Four small red lamps sit in a row, 8 mm apart, on an upright strip of circuit board at the tail of a racing quadcopter. Seen from behind they should read as one glowing bar, not as four points. Design the cover that does this.

Datum is the lamp face of the board. The strip is 8 mm high and 48.5 mm long. A coloured end piece takes 2.5 mm of that length at each end and will be drawn afterwards to plug into your part. The deck below reaches 3.2 mm out from the lamp face, and the cover should not overhang it. A cable tie will be pulled tight round the board and the cover.

Grass, grit and crashes are normal, in dry weather. Each craft has two, so 6,000 a year.

One section runs the full length, so the cover can be an extruded channel sawn into pieces, with no mould. Opal polycarbonate scatters the light of the lamps and takes knocks without splintering.

The length is 48.5 less two end pieces: 43.5 mm. The channel is 8 mm high, flush with the board, and 3.2 mm deep, flush with the deck's edge. More depth would blend the lamps better, but it would overhang.

With four lamps 8 mm apart, the bar shows four spots. The cover's inner face is only 2.4 mm from the board, and midway between two lamps, 4 mm to the side of each, it gets 2 x (2.4² / (2.4² + 4²))² = 0.14 of the direct light that falls straight over a lamp. The board's designer is therefore asked for sixteen smaller lamps 2.4 mm apart in place of the four, each at most 0.4 mm high. Their light starts 2 mm from the cover, and the same sum over the whole row then gives 0.88. The row, 36 mm long, fits under this cover and leaves over 3 mm at each end for the end pieces to plug in.

Walls are 0.8 mm all round. That leaves an inside 6.4 mm high and 2.4 mm deep for the lamps, and open ends for the end pieces to plug into. The two legs stand on the board and carry the pull of the cable tie straight into it; their ends are also the glue faces. The outer edges have 0.5 mm chamfers, so the tie does not bend over a sharp corner.

CAD program (FreeCAD, mm):

```python
"""Light lens."""

import FreeCAD as App
import Part
from FreeCAD import Vector

POST_D = 5
END_POST_Y = 14
BAR_L = 120
BAR_H = 8
BAR_GAP = 2 * END_POST_Y - POST_D
LENS_DEPTH = 3.2
LENS_WALL = 0.8
PLUG_T = 2.5
LENS_L = (BAR_L - BAR_GAP) / 2 - 2 * PLUG_T


def lens_section():
    half, inner = BAR_H / 2, BAR_H / 2 - LENS_WALL
    return [(-half, 0), (-inner, 0), (-inner, LENS_DEPTH - LENS_WALL), (inner, LENS_DEPTH - LENS_WALL), (inner, 0), (half, 0),
            (half, LENS_DEPTH - 0.5), (half - 0.5, LENS_DEPTH), (0.5 - half, LENS_DEPTH), (-half, LENS_DEPTH - 0.5)]


points = [Vector(-LENS_L / 2, y, z) for y, z in lens_section()]
profile = Part.Face(Part.makePolygon(points + points[:1]))
lens = profile.extrude(Vector(LENS_L, 0, 0))

result = lens
Part.show(result)
```
